Just before the peel edge of a label applicator, a felt pad brakes the label web. This part holds the felt down evenly and leads the web in under it.

Datum: midway between two upright posts, x across the web, y toward the incoming web.

- Posts: 5 mm in diameter at x ±60, y 0. The part slides up and down on them.
- Springs, 6.8 mm across, sit round the posts and push down with 4.5 N each.
- Felt: 108 x 14 x 3 mm, centred on the datum and bonded underneath.
- Web: 90 mm wide, its middle 4 mm from the datum toward the machine's middle. It arrives sloping down at 8° to 24° from level, depending on the machine's side.
- Pressure should be even over the web's width.
- Labels must not catch on any edge.
- Paper dust and adhesive traces, cleaned with solvent; 60 a year.

The springs push at the ends and the web pushes back in the middle, so a flat strip would bow. In 0.76 mm sheet, 15 mm wide, it would lift by more than 2 mm and brake only at the web's edges.

Bending up a 24 mm lip cures that. The lip rises 14 mm and lifts the section's stiffness more than a hundredfold, which makes the bow negligible. Its 35° angle is steeper than the steepest web, so labels run in under it and meet no edge.

Even pressure also needs unequal springs, because the web runs 4 mm off the middle between them. With 4.5 N at each end it would be 6 x 4 / 90 = 27% above the mean at the web's outer edge, and as much below it at the edge nearer the machine's middle. The springs' designer is therefore asked for 4.8 N on the side of the machine's middle and 4.2 N on the other, both still 6.8 mm across. Their 9 N then acts (4.8 - 4.2) x 60 / 9 = 4 mm off the middle, which is over the web's middle, and the strip can stay symmetrical. Swapped, they would press 6 x 8 / 90 = 53% unevenly, so the stronger one is to be wound left-handed to tell them apart.

The strip is 136 mm wide, which leaves 5 mm of metal outside each hole. The flat foot is 15 mm deep and covers the felt. The 5.4 mm holes slide on the posts with 0.4 mm of play, yet the springs cannot pass them. It is laser cut from 304 sheet, which solvents do not harm, and bent once.

The model, in FreeCAD:

```python
"""Guide strip. The origin is on the foot's underside where the bend begins, 8 mm from the brief's datum toward the incoming web."""

import math
import FreeCAD as App
import Part
from FreeCAD import Vector

OUT = Vector(1, 0, 0)


def toward(point, length, angle):
    """The point that lies a length away at an angle."""
    return point[0] + length * math.cos(math.radians(angle)), point[1] + length * math.sin(math.radians(angle))


STRIP_W = 136
STRIP_T = 0.76
STRIP_R = 1.5
STRIP_FLAT, STRIP_LIP, STRIP_HOLES, STRIP_HOLE_Y, STRIP_HOLE = 15, (35, 24), 120, -8, 5.4


def pair(centre, pitch, angle=0):
    return [toward(centre, k * pitch / 2, angle) for k in (-1, 1)]


def holes(shape, points, d):
    return shape.cut([Part.makeCylinder(d / 2, STRIP_T + 2, Vector(x, y, -1)) for x, y in points])


def bent_strip(width, thickness, radius, foot, bend):
    """A strip whose foot lies along -y from the origin; the bend is an angle upward and the leg after it."""
    angle, length = bend
    centre = (0, thickness + radius)

    def side(r):
        """The foot's end, the arc's start, middle and end, and the leg's end, at a radius from the bend's centre."""
        arc = [toward(centre, r, a - 90) for a in (0, angle / 2, angle)]
        points = [(-foot, centre[1] - r)] + arc + [toward(arc[-1], length, angle)]
        return [Vector(-width / 2, y, z) for y, z in points]

    under = side(radius + thickness)
    top = side(radius)
    profile = Part.Wire([
        Part.LineSegment(under[0], under[1]).toShape(),
        Part.Arc(under[1], under[2], under[3]).toShape(),
        Part.LineSegment(under[3], under[4]).toShape(),
        Part.LineSegment(under[4], top[4]).toShape(),
        Part.LineSegment(top[4], top[3]).toShape(),
        Part.Arc(top[3], top[2], top[1]).toShape(),
        Part.LineSegment(top[1], top[0]).toShape(),
        Part.LineSegment(top[0], under[0]).toShape(),
    ])
    return Part.Face(profile).extrude(OUT * width)


strip = bent_strip(STRIP_W, STRIP_T, STRIP_R, STRIP_FLAT, STRIP_LIP)
strip = holes(strip, pair((0, STRIP_HOLE_Y), STRIP_HOLES), STRIP_HOLE)

result = strip
Part.show(result)
```
